We need 32,000 a year of the piece that carries the inner end of a brush roller on its axle. The roller is a plastic tube, 56 mm outside, bored to 50.5 mm for 21 mm from its end, with a notch there 6 mm wide and 8 mm deep, which ends in a half round. The axle is a fixed 12 mm stainless bar on the tube's axis. Measured from the tube's end, a fixed support stands 3.3 mm outside, and a foam filling begins 21.5 mm inside. A soft brush mat with a 60 mm base starts 0.5 mm from the tube's end and must not creep off. The roller turns at about 62 rpm under pool water, with up to 32 N on this end, and the tube must flood and drain freely.

At 32 N and 62 rpm a plain bearing is enough. The bore is 12.3 mm for only 2 mm at the flange and widens with its draft to 12.7 mm at the inner end, so a new plug bears on those 2 mm, at 1.3 MPa. At 0.04 m/s that makes 0.05 MPa m/s, about half of what acetal stands dry on steel, and wear spreads the load along the bore. Acetal runs on wet stainless steel without grease, so hub and plug are one moulding and no bearing is bought.

The spigot is 50.58 mm at its root, a light press in the 50.5 mm seat, and tapers so that it starts by hand. A key in the notch makes the plug turn with the tube, so that the sliding happens on the axle.

A flange 60 mm across and 2.5 mm thick stops against the tube's end. It stands as high as the mat's base and keeps the mat on, and it leaves 0.8 mm to the support. Six 6 mm holes through it let air out and water in.

Between hub and spigot the plug is hollow, with six 1.6 mm spokes. The hub ends at 18 mm, clear of the foam.

CAD program (FreeCAD, mm):

```python
"""Roller plug."""

import math
import FreeCAD as App
import Part
from FreeCAD import Vector

DRAFT = 0.6
AXLE_D = 12
RUN = 0.3  # play of a moulded bore on its pin
TUBE_D = 56
KEY_W = 6
KEY_L = 8
TUBE_SEAT = 50.5
PLUG_R = 30


def tan(degrees):
    return math.tan(math.radians(degrees))


def rect(x0, x1, y0, y1, z):
    return Part.makePolygon([Vector(x0, y0, z), Vector(x1, y0, z), Vector(x1, y1, z), Vector(x0, y1, z), Vector(x0, y0, z)])


def prism(x0, x1, y0, y1, z0, z1, draft):
    """A rectangle extruded from z0 to z1, narrowing on the way by its draft."""
    inset = abs(z1 - z0) * tan(draft)
    return Part.makeLoft([rect(x0, x1, y0, y1, z0), rect(x0 + inset, x1 - inset, y0 + inset, y1 - inset, z1)], True, True)


def turned(points):
    """A section of corners (radius, z) revolved about z."""
    corners = [Vector(r, 0, z) for r, z in points]
    return Part.Face(Part.makePolygon(corners + corners[:1])).revolve(Vector(0, 0, 0), Vector(0, 0, 1), 360)


def spokes(count, r0, r1, z0, z1, t=1.8, draft=DRAFT):
    spoke = prism(r0, r1, -t / 2, t / 2, z0, z1, draft)
    return [spoke.rotated(Vector(0, 0, 0), Vector(0, 0, 1), 360 * (k + 0.5) / count) for k in range(count)]


SPIGOT_D = TUBE_SEAT + 0.08
ROLLER_HUB_R = AXLE_D / 2 + 3

tube_key = prism(SPIGOT_D / 2 - 1, TUBE_D / 2 - 0.3, 0.1 - KEY_W / 2, KEY_W / 2 - 0.1, 0, KEY_L - KEY_W / 2, DRAFT)

plug = turned([(AXLE_D / 2 + RUN / 2 + 0.5, -2.5), (PLUG_R, -2.5), (PLUG_R, 0), (SPIGOT_D / 2, 0), (SPIGOT_D / 2, 2.5), (SPIGOT_D / 2 - 0.18, 13),
               (SPIGOT_D / 2 - 0.8, 14), (SPIGOT_D / 2 - 2.3, 14), (SPIGOT_D / 2 - 2.5, 0),
               (ROLLER_HUB_R - 0.2, 0), (ROLLER_HUB_R - 0.4, 18), (AXLE_D / 2 + RUN / 2 + 0.19, 18), (AXLE_D / 2 + RUN / 2, 0), (AXLE_D / 2 + RUN / 2, -2)])
plug = plug.multiFuse(spokes(6, ROLLER_HUB_R - 1, SPIGOT_D / 2 - 1.5, 0, 9, 1.6) + [tube_key]).removeSplitter()

# holes that let the air out of the roller, and the water again
hole = Part.makeCylinder(3, 2.5, Vector(18.5, 0, -2.5))
plug = plug.cut([hole.rotated(Vector(0, 0, 0), Vector(0, 0, 1), 60 * k) for k in range(6)])

result = plug
Part.show(result)
```
